- Job: close the magnetic circuit behind the magnets of a small outrunner motor, and hold them against spin. Heights are from the motor's mounting face.
- Magnets: 14 arcs of 17 degrees, 0.136 g each, from 13.30 to 14.55 mm radius and from 4.7 to 8.2 mm height. Allow 0.03 mm for glue. They put about 0.95 T in the air gap at 13 mm radius.
- Rotor bell: seat 29.20 mm h7 up to height 10.1, then a rim of 28.38 mm up to 10.6. The ring must not slide down it.
- Room: a fixed bore of 33 mm surrounds the ring; the motor's base ends at height 3.
- Speed: 35,000 rpm.
- Indoors, dry, in moving air.
- 800 a year.

The ring has to carry flux, so it is mild steel, turned from tube with bore and outside cut in one chucking to run true. Nickel plating keeps off rust.

Half a magnet sends 0.95 T over 1.93 mm into the wall. With 1.07 mm of wall that would be 1.7 T, about where mild steel saturates. The ring is 6.1 mm high against the magnets' 3.5, so the flux spreads and the value falls.

At 35,000 rpm each magnet pushes out with 25 N. Together they load the wall with about 9 MPa, and the ring's own spin adds 24 MPa, which is little for this steel.

The bore is turned to 29.16 mm H7 before plating, and 5 µm of nickel takes 0.01 mm off it. It then grips the bell's h7 seat by 0.008 to 0.05 mm, and retaining compound holds the ring where the grip is light. The grip loads the wall more than the spin does: at 0.05 mm, with the thin aluminium bell giving about half, the ring stretches by 0.025 mm, which is some 180 MPa against the 235 MPa where S235 yields. The tightest rings may yield a little at the top edge, and still grip. A 0.5 mm lip at the top, 28.5 mm inside, rests on the bell's step and stops the ring from sliding down. The outside is 31.3 mm, which leaves 0.85 mm to the fixed bore.

CAD program (CadQuery, mm):

```python
"""Flux ring."""

import cadquery as cq

LEAD_IN = 0.3
STATOR_D = 26
AIR_GAP = 0.3
MAGNET_T = 1.25
BOND = 0.03
RING_D, RING_Z, BELL_TOP = 31.3, 4.5, 10.6
RING_BORE = STATOR_D + 2 * (AIR_GAP + MAGNET_T + BOND)  # the wall carries the magnets' flux under 1.7 T
RING_LIP_D, RING_LIP_T = 28.5, 0.5


def half_section(points):
    """The half section (radius, z) of a round piece."""
    return cq.Workplane("XZ").polyline(points).close()


r, bore, lip, c = RING_D / 2, RING_BORE / 2, RING_LIP_D / 2, LEAD_IN
ring = half_section([
    (bore + c / 2, RING_Z),
    (r, RING_Z),
    (r, BELL_TOP - c),
    (r - c, BELL_TOP),
    (lip, BELL_TOP),
    (lip, BELL_TOP - RING_LIP_T),
    (bore, BELL_TOP - RING_LIP_T),
    (bore, RING_Z + c / 2),
]).revolve(360, (0, 0, 0), (0, 1, 0))

result = ring
```
